A polyethylene seed hopper hangs from a metal bracket on its roof. We need the piece inside the hopper that the bracket's four M4 screws pull against. Four per drone, 400 a year.

Datum is the centre of the screw pattern: 50 mm by 34 mm. The screws reach down through a 3 mm roof that is not exact, so up to 0.5 mm of gap may remain above your piece. The roof's flat inside is 78 mm wide in the direction of the 50 mm.

The hopper's foot is open until its funnel is fitted, but it lies some 300 mm below the roof. The piece therefore goes in through the round filler near the roof, 72 mm across. The fitter holds the piece through that same opening while the screws go in. The load is 170 N downward at landing. Seed lies against it, sometimes damp.

Soft polyethylene creeps under small washers, and four loose nuts could not be held through a filler. One plate with four threads answers both.

It measures 62 x 46 mm, which leaves 6 mm from each thread's centre to the edge. Its 46 mm width passes the 72 mm filler when the plate goes in end first. At 170 N over some 1,900 mm² the roof sees about 0.09 MPa.

The thickness of 5 mm comes from the thread: seven turns of M4 in 6061-T6, far more than 43 N a screw needs. A slot of 46 x 20 mm through the middle takes out about 30 % of the weight, where no screw needs metal. The corners are rounded to 6 mm.

The outline is cut by laser and the threads are tapped in a jig. It is then tumbled, so that no sharp edge cuts the plastic or the fitter's hand, and anodised against damp seed.

The part in FreeCAD (millimetres):

```python
"""Nut plate."""

import FreeCAD as App
import Part
from FreeCAD import Vector

HANGER_HOLES = (50, 34)
NUT_PLATE = (62, 46, 5)             # it goes in and is held through the filler


def grid(dx, dy, at=(0, 0)):
    return [(at[0] + i * dx / 2, at[1] + j * dy / 2) for j in (-1, 1) for i in (-1, 1)]


def slot(length, width, height):
    r = width / 2
    x = length / 2 - r
    wire = Part.Wire([
        Part.LineSegment(Vector(-x, -r, 0), Vector(x, -r, 0)).toShape(),
        Part.Arc(Vector(x, -r, 0), Vector(x + r, 0, 0), Vector(x, r, 0)).toShape(),
        Part.LineSegment(Vector(x, r, 0), Vector(-x, r, 0)).toShape(),
        Part.Arc(Vector(-x, r, 0), Vector(-x - r, 0, 0), Vector(-x, -r, 0)).toShape(),
    ])
    return Part.Face(wire).extrude(Vector(0, 0, height))


plate = Part.makeBox(*NUT_PLATE, Vector(-NUT_PLATE[0] / 2, -NUT_PLATE[1] / 2, 0))
corners = [e for e in plate.Edges if e.BoundBox.ZLength > NUT_PLATE[2] / 2]
plate = plate.makeFillet(6, corners)
plate = plate.cut(slot(NUT_PLATE[0] - 16, 20, NUT_PLATE[2]))
for x, y in grid(*HANGER_HOLES):
    plate = plate.cut(Part.makeCylinder(2, NUT_PLATE[2] + 2, Vector(x, y, -1)))

result = plate
Part.show(result)
```
